Each scoop of a model grab needs a carrier that hinges on the column and takes the ram. The datum is the hinge axis, along Y, with the scoop shut, x outward and z up.

- **Column:** cheeks with inner faces at y = ±4.5, drafted 1°, and a 1.5 mm tubular rivet through each on the datum. Their flanks stop your part 5° past shut, touching a 1.9 mm radius about (2.7, −3).
- **Ram:** an eye 1.56 mm thick and 3.3 mm round at (7.1, −3.2), y = 0, on a 1.5 mm pin with a peened 1 mm tenon.
- **Scoop:** pushed on last, toward the column. Its side plates are about 14 mm from the middle, with grooves at (2.7, −3), 4.1 x 3.2 mm, open toward the column, floors at y = ±14.42 that close in outward by 1.2° each. They take their angle from you. A knurled 1.5 mm pin enters each end by 3.4 mm.

The scoop may be pulled down with 10 N. Allow 0.15 mm beside moving faces. 10,000 a year, painted.

Everything hangs on one line at (2.7, −3), so the part is a solid round bar there with lugs standing off it. The stop asks for a 1.9 mm radius, hence 3.8 mm across. With 5 N at each plate, 10.5 mm from the hinge lug, it bends with 52 N mm / 5.4 mm³ = 10 MPa.

It is die-cast in zinc, lying down, on a parting that steps up along the hinge lugs. The gate is in one end, where the drill removes its scar.

The hinge lugs are 1.2 mm thick with outer faces at ±4.29 mm. That is 0.21 mm off the cheeks at the axis, so the draft still leaves 0.15 mm at the lug's rim. The two ram lugs stand 1.86 mm apart, 0.15 mm clear on each side of the eye.

Each end is a key, 4 x 3.1 mm, which fits its groove with 0.05 mm all round. The pin holes are 1.4 mm and 4.2 mm deep, so the pin never bottoms.

CAD program (CadQuery, mm):

```python
"""Cross tube."""

from math import acos, atan2, cos, hypot, radians, sin, tan
import cadquery as cq

BLEND = 0.25  # where the lugs join the bar, and along their rims
DRAFT = 1
PLATE_DRAFT = 0.7
ROOM_DRAFT = 1.2
SIDE_PLAY = 0.15  # at least, on each side of an eye in its fork: 0.1 for the casting and two coats of paint
DRILL_POINT = 118
LEAD_IN = 0.2  # 90 degree countersink where a pin or a rivet goes in
PIN_HOLE = 1.55  # in the near ear of a fork and in the eye
TENON_HOLE = 1.05
PEEN_D = 1.6  # the peened head, in a countersink
SHELL_PIN_HOLE = 1.4
RIVET_HOLE = 1.55
HINGE_X = 3.4
CHEEK_IN = 4.5
PLATE_Y = 15.1
WALL = 1
TUBE, TUBE_D = (2.7, -3), 3.8
KEY_L, KEY_W, KEY_R, KEY_DEPTH = 4, 3.1, 0.5, 0.4  # a key on each end of the tube, in a groove of the plate
TUBE_CLEAR, TUBE_HOLE = 0.2, 4.2  # between the tube's round end and the plate; depth of the pin's hole
LUG_R, LUG_T = 1.7, 1.2
ROD_EYE, ROD_LUG_OUT = (7.1, -3.2), 2
EYE_T = 1.56


def slope(angle):
    return tan(radians(angle))


LUG_OUT = CHEEK_IN - 2 * LUG_R * slope(DRAFT) - SIDE_PLAY
LUG_IN = LUG_OUT - LUG_T
TUBE_END = PLATE_Y - WALL - (TUBE[0] + HINGE_X) * slope(ROOM_DRAFT) + KEY_DEPTH
ROD_FORK = (EYE_T / 2 + SIDE_PLAY, ROD_LUG_OUT)


def tangent(point, centre, radius, side):
    """Where a line from the point touches the circle; side 1 lies anticlockwise from the point."""
    dx, dz = point[0] - centre[0], point[1] - centre[1]
    a = atan2(dz, dx) + side * acos(radius / hypot(dx, dz))
    return centre[0] + radius * cos(a), centre[1] + radius * sin(a)


def lug_outline(root, root_half, tip, radius):
    """A lug in the XZ plane: root_half to each side of the root, round about the tip."""
    dx, dz = tip[0] - root[0], tip[1] - root[1]
    way = (dx / hypot(dx, dz), dz / hypot(dx, dz))
    left, right = [(root[0] - s * root_half * way[1], root[1] + s * root_half * way[0]) for s in (1, -1)]
    a, b = tangent(left, tip, radius, -1), tangent(right, tip, radius, 1)
    return (
        cq.Workplane("XZ")
        .moveTo(*a)
        .lineTo(*left)
        .lineTo(*right)
        .lineTo(*b)
        .threePointArc((tip[0] + radius * way[0], tip[1] + radius * way[1]), a)
        .close()
    )


def drafted_slab(plane, inner, outer, angle=DRAFT):
    """A slab from y = inner to y = outer at the plane's origin, which thins along the plane's x."""
    reach = 30
    lean = reach * slope(angle)
    return (
        cq.Workplane(plane)
        .workplane(offset=-reach)
        .polyline([(-reach, inner - lean), (reach, inner + lean), (reach, outer - lean), (-reach, outer + lean)])
        .close()
        .extrude(2 * reach)
    )


def drill_way(start, way, d, depth, sink):
    """What a twist drill takes out along Y (way 1 or -1), to that depth at its full diameter, under a 90 degree countersink of the diameter sink."""
    profile = [
        (0, -LEAD_IN),
        (sink / 2, -LEAD_IN),
        (sink / 2, 0),
        (d / 2, (sink - d) / 2),
        (d / 2, depth),
        (0, depth + d / 2 / slope(DRILL_POINT / 2)),
    ]
    return (
        cq.Workplane("XY", origin=start)
        .polyline([(r, way * y) for r, y in profile])
        .close()
        .revolve(360, (0, 0, 0), (0, 1, 0))
    )


def shell_wedge(half, draft=PLATE_DRAFT):
    """All within half of the middle at x = -HINGE_X, narrowing outward with the draft."""
    return drafted_slab(cq.Plane((-HINGE_X, 0, 0), (1, 0, 0), (0, 0, 1)), -half, half, draft)


def make_lug(tip, inner, outer, draft):
    slab = drafted_slab(cq.Plane((0, 0, tip[1]), (0, 0, 1), (-1, 0, 0)), inner, outer, draft)
    return (
        lug_outline(TUBE, TUBE_D / 2 - 0.1, tip, LUG_R)
        .extrude(-outer - 1)
        .intersect(slab)
        .faces("<Y or >Y")
        .edges()
        .filter(lambda e: hypot(e.Center().x - TUBE[0], e.Center().z - TUBE[1]) > 0.1)
        .fillet(BLEND)
    )


def is_lug_root(edge):
    """Whether a lug meets the round of the tube in this edge."""
    middle = edge.positionAt(0.5)
    on_tube = abs(hypot(middle.x - TUBE[0], middle.z - TUBE[1]) - TUBE_D / 2) < 0.01
    return on_tube and edge.Length() < 2 * TUBE_D


def cross_tube_holes():
    """A hole is (start, way along Y, diameter, depth, countersink)."""
    x, z = ROD_EYE
    return [
        ((0, -LUG_OUT, 0), 1, RIVET_HOLE, 2 * LUG_OUT + 0.5, RIVET_HOLE + 2 * LEAD_IN),
        # both ears of the fork are drilled in line for the pin's tenon, and the near one is then opened out
        ((x, ROD_FORK[1], z), -1, TENON_HOLE, 2 * ROD_FORK[1] + 0.5, PEEN_D),
        ((x, -ROD_FORK[1], z), 1, PIN_HOLE, ROD_FORK[1], PIN_HOLE + 2 * LEAD_IN),
        *[
            ((TUBE[0], end * TUBE_END, TUBE[1]), -end, SHELL_PIN_HOLE, TUBE_HOLE, SHELL_PIN_HOLE + 2 * LEAD_IN)
            for end in (-1, 1)
        ],
    ]


lugs = [make_lug((0, 0), LUG_IN, LUG_OUT, PLATE_DRAFT), make_lug(ROD_EYE, *ROD_FORK, 0)]
shoulder = TUBE_END - KEY_DEPTH - TUBE_CLEAR

# turned so that the cylinder's seam lies clear of the lugs
tube = (
    cq.Workplane("XZ", origin=(TUBE[0], shoulder, TUBE[1]))
    .transformed(rotate=(0, 0, -120))
    .circle(TUBE_D / 2)
    .extrude(2 * shoulder)
)
for lug in lugs:
    tube = tube.union(lug).union(lug.mirror("XZ"))
tube = tube.edges().filter(is_lug_root).fillet(BLEND)

# keys, whose ends lean as the grooves' floors do
key = cq.Workplane("XY").box(KEY_L, WALL, KEY_W).edges("|Y").fillet(KEY_R)
for end in (-1, 1):
    tube = tube.union(key.translate((TUBE[0], end * (shoulder + WALL / 2), TUBE[1])))
tube = tube.intersect(shell_wedge(PLATE_Y - WALL + KEY_DEPTH, ROOM_DRAFT))

for hole in cross_tube_holes():
    tube = tube.cut(drill_way(*hole))

result = tube
```
